- The rigid core of a prosthetic index or ring fingertip. It carries a bonded rubber pad on the palm's side.
- Datum: its hinge axle. y runs toward the palm, z toward the tip, in mm.
- Hinge: two bushes, 4.5 outside and 3 long, pressed in from the sides. The ears that hold the axle are 11.4 apart. Behind y = -4.3 and below z = -7.2, with the joint straight, the gap between them narrows to a channel 8.6 wide. The joint bends 102 degrees toward the palm.
- Drive: a rod 1.5 thick, with a head of 2 radius, carries a 2 mm pin at (-4.5, -7). The pin is pressed into the rod and turns in the core. The rod pushes or pulls with up to 90 N.
- Stop: a metal finger, 3.4 wide, ends at z = -3, between y = -12 and -10.6, when the joint is straight. The core must meet it just past straight.
- The tip lies 38 from the axle. The pad is pressed with 14 N, 30 from the axle.
- The next finger is 19.3 away, centre to centre.
- Knocks and sweat; 300 a year.

Loads are light and the outside is curved all over, so the core is powder-printed PA12. At 300 a year that saves a mould with slides for slot and bores. The bores are reamed after printing and the outside is painted.

The neck is 11 mm wide, which leaves 0.2 mm to each ear. A hub of 3.4 mm radius holds the bushes. Below it the heel narrows to 8 mm and is split by a 1.9 mm slot, with 0.2 mm a side for the rod. Each lug is about 3 mm thick, so the pin bears on the nylon with 90 / (2 x 2 x 3.05) = 7.4 MPa.

At the back a notch, 4.6 mm wide, takes in the metal stop. Its end is at z = -2.5, so the stop is met 0.5 mm past straight. The front is cut back along a smooth curve as the seat for the rubber. The body is solid and up to about 14 mm wide.

The model, in CadQuery:

```python
"""Fingertip."""

from math import asin, atan2, copysign, cos, degrees, dist, hypot, pi, radians, sin, sqrt

import cadquery as cq

HEEL_PIN = (-4.5, -7)  # the rod's pin, from the hinge axle
PIN_HOLE = 2.05
TIP_LENGTHS = {"Short fingertip": 31, "Fingertip": 38, "Long fingertip": 42}
TIP_ROWS = [(-10, 7, -11.6, 4.4, 3), (-2, 7.1, -11.3, 4.4, 3), (6, 7, -10.4, 3.9, 2.6), (12, 6.5, -9.7, 2.8, 2.3), (17, 6.4, -8.7, 3.6, 2.2),
            (24, 6.7, -6.4, 7, 2.2), (30, 6.4, -3.6, 8.6, 2.2), (34.5, 5.3, -1, 8.6, 2.1), (37.3, 3.3, 1.5, 7.3, 2), (38.5, 0.8, 3.7, 5.1, 2)]
TIP_STRETCH_FROM, TIP_NECK_W, TIP_HUB_R, HEEL_W, HEEL_R, ROD_SLOT = 6, 11, 3.4, 8, 2.2, 1.9
HEEL_END, HEEL_NOTCH = -6.2, 4.6
TIP_SEAM = [(5, 7), (0.2, 11), (-0.8, 17), (0.4, 24), (1.6, 31), (1.4, 37), (0, 41)]
BUSH = (3.04, 4.5, 3)
FAR = 150


def polar(radius, angle, centre=(0, 0)):
    return centre[0] + radius * cos(radians(angle)), centre[1] + radius * sin(radians(angle))


def heading(a, b):
    return degrees(atan2(b[1] - a[1], b[0] - a[0]))


def side_view(width):
    """A workplane for side views, from which an extrusion of the width is centred."""
    return cq.Workplane("YZ", origin=(-width / 2, 0, 0))


def across(corners, width):
    """A side-view line drawn tight round corners and circles, drawn out evenly to both sides."""
    rings = [(c[:2], c[2] if len(c) > 2 else 0) for c in corners]
    runs = []
    for (a, ra), (b, rb) in zip(rings, rings[1:] + rings[:1]):
        out = heading(a, b) - 90 + degrees(asin(max(-1, min(1, round((ra - rb) / dist(a, b), 10)))))
        runs.append((polar(ra, out, a), polar(rb, out, b), out))
    line = side_view(width).moveTo(*runs[-1][1])
    for (centre, r), (_, start, was), (end, after, now) in zip(rings, runs[-1:] + runs, runs):
        if dist(start, end) > 1e-4:
            line = line.threePointArc(polar(r, was + (now - was) % 360 / 2, centre), end)
        if dist(end, after) > 1e-4:
            line = line.lineTo(*after)
    return line.close().extrude(width)


def section(z, x0, x1, y0, y1, n, count=10):
    """A rounded outline across z; n is 2 for an ellipse and more for a fuller one."""
    edges = []
    for way in (1, -1):
        fine, power = [], 2 / n
        for k in range(201):
            u, v = copysign(abs(cos(k * pi / 200)) ** power, 100 - k), abs(round(sin(k * pi / 200), 12)) ** power
            fine.append(cq.Vector((x0 + x1 + way * u * (x1 - x0)) / 2, (y0 + y1 + way * v * (y1 - y0)) / 2, z))
        run = [0]
        for a, b in zip(fine, fine[1:]):
            run.append(run[-1] + (b - a).Length)
        points = [fine[0]]
        for k in range(1, count):
            s = run[-1] * k / count
            i = sum(r <= s for r in run) - 1
            points.append(fine[i] + (fine[i + 1] - fine[i]) * ((s - run[i]) / (run[i + 1] - run[i])))
        points.append(fine[-1])
        ends = [cq.Vector(0, sign * way * run[-1] / count, 0) for sign in (1, -1)]
        edges.append(cq.Edge.makeSpline(points, tangents=ends, parameters=list(range(count + 1)), scale=False))
    return cq.Wire.assembleEdges(edges)


def even(rows, count):
    """Rows at even steps, on curves that pass through the given ones and never overshoot them."""
    steps = [hypot(b[0] - a[0], max(abs(v - u) for u, v in zip(a[1:5], b[1:5]))) for a, b in zip(rows, rows[1:])]
    rates = [[(v - u) / h for u, v in zip(a, b)] for a, b, h in zip(rows, rows[1:], steps)]
    slopes = [rates[0], *([2 * p * q / (p + q) if p * q > 0 else 0 for p, q in zip(a, b)] for a, b in zip(rates, rates[1:])), rates[-1]]
    out = []
    for i in range(count):
        s, k = i * sum(steps) / (count - 1), 0
        while k < len(steps) - 1 and s > steps[k]:
            s, k = s - steps[k], k + 1
        t, h = s / steps[k], steps[k]
        out.append([(1 + 2 * t) * (1 - t) ** 2 * a + t * (1 - t) ** 2 * h * p + t * t * (3 - 2 * t) * b + t * t * (t - 1) * h * q
                    for a, b, p, q in zip(rows[k], rows[k + 1], slopes[k], slopes[k + 1])])
    return out


def digit(rows):
    """The smooth body of a fingertip."""
    rows = [(z, -half, half, y0, y1, n) for z, half, y0, y1, n in rows]
    return cq.Workplane(obj=cq.Solid.makeLoft([section(*row) for row in even(rows, 24)]))


TIP_HEEL = [(-14, -4), (-sqrt((hypot(*HEEL_PIN) + HEEL_R) ** 2 - HEEL_END**2), HEEL_END), (0, 0, hypot(*HEEL_PIN) + HEEL_R), (*HEEL_PIN, HEEL_R), (0, 0, TIP_HUB_R),
            (TIP_HUB_R, 4), (14, 16), (14, 50), (-14, 50)]
TIP_FLATS = [(-14, -14), (10, -14), (10, 3), (0, 0, TIP_HUB_R + 0.2), (-14, -10)]
TIP_NOTCH = [(-14, -8), (-9, -8), (-10, -2.5), (-14, -2.5)]
TIP_LUG = [(-14, -14), (8, -14), (8, -6.3), (-14, -6.3)]
TIP_SLOT = [(-14, -14), (8, -14), (8, 2.6), (-2.4, 2.6), (-7, -3.4), (-14, -3.4)]


def stretched(z, length):
    """Where a height in TIP_ROWS, which end at 38.5, lies on a fingertip of another length."""
    return z + max(z - TIP_STRETCH_FROM, 0) * (length - TIP_ROWS[-1][0]) / (TIP_ROWS[-1][0] - TIP_STRETCH_FROM)


def tip_body(length):
    return digit([(stretched(z, length), *rest) for z, *rest in TIP_ROWS])


def tip_front(length):
    """The side of a fingertip's seam that is rubber."""
    seam = [(y, stretched(z, length)) for y, z in TIP_SEAM]
    return side_view(FAR).spline(seam).lineTo(30, seam[-1][1]).lineTo(30, seam[0][1]).close().extrude(FAR)


length = TIP_LENGTHS["Fingertip"]

tip = (
    tip_body(length)
    .intersect(across(TIP_HEEL, 20))
    .cut(tip_front(length))
    .cut(across(TIP_FLATS, 20).cut(across(TIP_FLATS, TIP_NECK_W)))
    .cut(across(TIP_LUG, 20).cut(across(TIP_LUG, HEEL_W)))
    .cut(across(TIP_SLOT, ROD_SLOT))
    .cut(across(TIP_NOTCH, HEEL_NOTCH))
    .cut(side_view(20).circle(BUSH[1] / 2).extrude(20))
    .cut(side_view(20).center(*HEEL_PIN).circle(PIN_HOLE / 2).extrude(20))
)

result = tip
```
